A robot's forearm rolls on a crossed roller bearing in the elbow, and this hub joins the two. Measured from the bearing's outer face, which is flush with the elbow's front: the inner ring has a 35 mm bore and eight 4.5 mm holes on 45 mm, through which M4 screws reach a gear behind it; the forearm's flange lies 8 mm out, with a 66 mm centring bore 3.5 mm deep, a 56 mm hole beyond it, an O-ring of 77 mm bore in its face and eight M5 screws on 100 mm; and a V-ring of 118 mm bore, 8 mm high, turns with the hub between flange and elbow. A 25.4 mm drive tube turns inside, the bearing's outer ring and the elbow stand still, the joint carries up to 250 N m of bending and 20 N m of roll torque at peak, and 100 are needed a year.

The hub has to step from a 45 mm bolt circle to a 100 mm one within 8 mm of length. It is round throughout, so I turn it from 6061 and drill it.

A spigot 4 mm long centres it in the bearing. Only a 62 mm face touches the inner ring; outside that the hub stands back 1 mm, so it can't rub on the outer ring or the elbow. The rim is 118 mm across and carries the V-ring.

On the forearm's side a 66 mm pilot, 3 mm high, enters the flange, which leaves 0.5 mm at the bottom of its bore. The heads of the M4 screws stand on the pilot within a 52 mm circle, so they clear the flange's 56 mm hole by 2 mm. The M5 threads go through the full 7 mm of the rim. They lie outside the O-ring and open behind the V-ring, so their screws go in with locking compound, which also keeps the water out. Bending loads the inner screws most: 4 × 250 / (8 × 0.045) = 2,780 N on the worst M4, about a third of the 8.5 kN that a class 12.9 screw is proofed to.

The 30 mm hole passes the drive tube with 2.3 mm all round.

The model, in CadQuery:

```python
"""Roll hub. z runs out along the forearm, and the bearing's outer face is at z = 68."""

import cadquery as cq

LEAD = 0.5
PLAY = 0.03
CLEAR = {2: 2.4, 2.5: 2.9, 3: 3.4, 4: 4.5, 5: 5.5, 6: 6.6, 10: 11, 12: 13.5}
MID_SEAL_BORE = 118
ELBOW_FRONT = 68
ROLL_RING_BORE = 35
ROLL_RING_INNER_PCD = 45
ROLL_RING_COUNT = 8
ROLL_RING_SCREW = 4
ROOT_Z = 76
ROOT_PCD = 100
ROOT_PILOT_R = 33

flange = (
    cq.Workplane("XY", origin=(0, 0, ELBOW_FRONT + 1))
    .circle(MID_SEAL_BORE / 2)
    .extrude(ROOT_Z - ELBOW_FRONT - 1)
    .edges("%CIRCLE")
    .chamfer(LEAD)
)
shoulder = cq.Workplane("XY", origin=(0, 0, ELBOW_FRONT)).circle(31).extrude(2)
spigot = (
    cq.Workplane("XY", origin=(0, 0, ELBOW_FRONT - 4))
    .circle(ROLL_RING_BORE / 2 - PLAY)
    .extrude(5)
    .faces("<Z")
    .edges()
    .chamfer(LEAD)
)
pilot = cq.Workplane("XY", origin=(0, 0, ROOT_Z)).circle(ROOT_PILOT_R - PLAY).extrude(3)

hub = (
    flange.union(shoulder)
    .union(spigot)
    .union(pilot)
    .faces(">Z")
    .workplane(origin=(0, 0, 0))
    .hole(2 * 15)
    .faces(">Z")
    .edges()
    .chamfer(LEAD)
)

# Drilled holes for the bearing's inner ring, and tapped holes for the root
result = (
    hub.faces(">Z")
    .workplane(origin=(0, 0, 0))
    .polarArray(ROLL_RING_INNER_PCD / 2, 180 / ROLL_RING_COUNT, 360, ROLL_RING_COUNT)
    .hole(CLEAR[ROLL_RING_SCREW])
    .faces(">Z")
    .workplane(origin=(0, 0, 0))
    .polarArray(ROOT_PCD / 2, 0, 360, 8)
    .hole(5)
)
```
